Behind a robot's servo motor, a cap has to carry the rotor's rear bearing and the holding brake. The motor's can ends in a flat face, 98 mm outside with an 85.04 bore, and has four M3 threads on a 91.5 circle. From that face the 42 x 7 bearing reaches 2 mm forward and 5 back; it must slide with the shaft's growth, pressed forward by a wave washer that takes 1.5 mm. The 30 mm shaft passes through. The brake, 2.5 N m, mounts 9 mm behind the face by three M3 screws on a 58 circle. The motor's leads, in a 5.4 mm sleeve, pass 31 mm from the axis and on through a hole in the brake, which lies a quarter turn clockwise from one of the brake's screws, seen from behind. An earth wire needs a screw of its own. 120 a year.

Bearing seat and spigot must run true to each other, so this is a turned part, in 6061 bar. An 85 mm spigot, 2 mm long, centres it in the can.

The bearing only floats here. Its seat is 42.02 mm, a sliding fit, and 8.5 deep: 7 for the bearing and 1.5 for the washer. A 2.5 mm lip with a 38 mm opening backs the washer and clears the shaft by 4 all round.

The rim is 9 mm thick, which puts the brake's face where it is wanted and gives its M3 screws ample thread. Each takes only 2.5 / (3 x 0.029) = 29 N from the brake.

A 5.5 mm hole takes the lead sleeve. The earth screw has its own M3 thread in the rim, on bare metal, so nobody has to loosen a working screw to reach it.

The part in OpenSCAD (millimetres):

```openscad
// Motor cap 85. The rear bearing floats in it, against a wave washer.
//
// The can's flat face lies at z = -60, and +z points forward, into the can.

$fn = 192;
eps = 0.01;

bearing = [30, 42, 7];  // bore, outside diameter, width
stator = 85;            // outside diameter
can = 98;
screw = 3;
screw_clear = 3.4;
lead_hole = 5.5;
brake_pcd = 58;         // bolt circle

FLOAT = 1.5;
SLIDE = 0.02;

end = -60;                   // Rear face of the can
rear = end + 2 - bearing[2]; // Rear face of the rear bearing
cap = rear - 4;

seat = (bearing[1] + SLIDE) / 2;
lip = bearing[1] / 2 - 2;

rim_chamfer = 0.5;
chamfer = 0.3;

function circle_of(pcd, count, start = 0) =
    [for (k = [0 : count - 1])
        let (a = start + 360 * k / count)
        pcd / 2 * [cos(a), sin(a)]];

cap_holes = circle_of((can + stator) / 2, 4, start = 45);

// The earth tag's own screw, on the cap.
earth = [(can + stator) / 4, 0];

// The way of the stator's leads through cap, brake and encoder, to the motor's connector.
lead = [0, brake_pcd / 2 + 2];

// Holes from the cap's rear face up through the height top.
module drill(points, d, top) {
    for (p = points)
        translate([p[0], p[1], cap - eps])
            cylinder(d = d, h = top - cap + 2 * eps);
}

module body() {
    rotate_extrude()
        polygon([
            [lip, cap],
            [can / 2 - rim_chamfer, cap],
            [can / 2, cap + rim_chamfer],
            [can / 2, end],
            [stator / 2, end],
            [stator / 2, end + 2 - chamfer],
            [stator / 2 - chamfer, end + 2],
            [seat + chamfer, end + 2],
            [seat, end + 2 - chamfer],
            [seat, rear - FLOAT],
            [lip, rear - FLOAT]
        ]);
}

difference() {
    body();
    drill(cap_holes, screw_clear, end);
    drill(circle_of(brake_pcd, 3), screw, end + 2);
    drill([earth], screw, end);
    drill([lead], lead_hole, end + 2);
}
```
